- Holds one end of a coil spring in a robot's wheel suspension, and keeps it from wandering.
- Spring: 19 mm outside, 14.6 mm inside, ends closed.
- Each spring stands between a 3 mm sheet above and a swinging beam below. Both have a reamed 6 mm hole, through in the sheet and 6 mm deep in the beam. A frame tube lies on the sheet over its hole, so nothing may stand out there.
- The two faces are 40 mm apart at the shorter spring. They close by 13 mm and tilt by 15 degrees at the end of a jolt.
- The beam's pocket is 34 mm wide.
- Push: up to about 190 N.
- Splashed with water and grit. Eight in a robot, 400 a year.

One shape should serve above and below, so the sheet sets the length of the spigot: 3 mm, which ends flush with its far side. It presses into the reamed hole and needs no screw. Its diameter is 6.02 mm, which is 0.02 mm over the hole: a press fit of this size takes 0.01 to 0.03 mm. An excess of 0.06 mm, twice the most, would gall the spigot and stretch the hole beyond its yield.

A flange of 20 mm diameter and 2 mm thickness carries the whole coil. The pilot inside the coil is 13.6 mm thick, which leaves 1 mm of play in the coil. It rises 7 mm above the flange, about three wires high, and ends in a 1 mm chamfer that leads the coil on. In the worst jolt the faces are still 27 mm apart. Two seats fill 18 mm of that, so the pilots do not meet.

It is turned from 6061 bar in two chuckings.

The model, in OpenSCAD:

```openscad
// Spring seat.

$fn = 96;

SPRING_SEAT = [[0, -3], [2.5, -3], [3.01, -2.4], [3.01, 0], [10, 0], [10, 2], [6.8, 2], [6.8, 8], [5.8, 9], [0, 9]];  // the spigot is 0.02 mm thicker than its reamed hole

rotate_extrude()
    polygon(SPRING_SEAT);
```
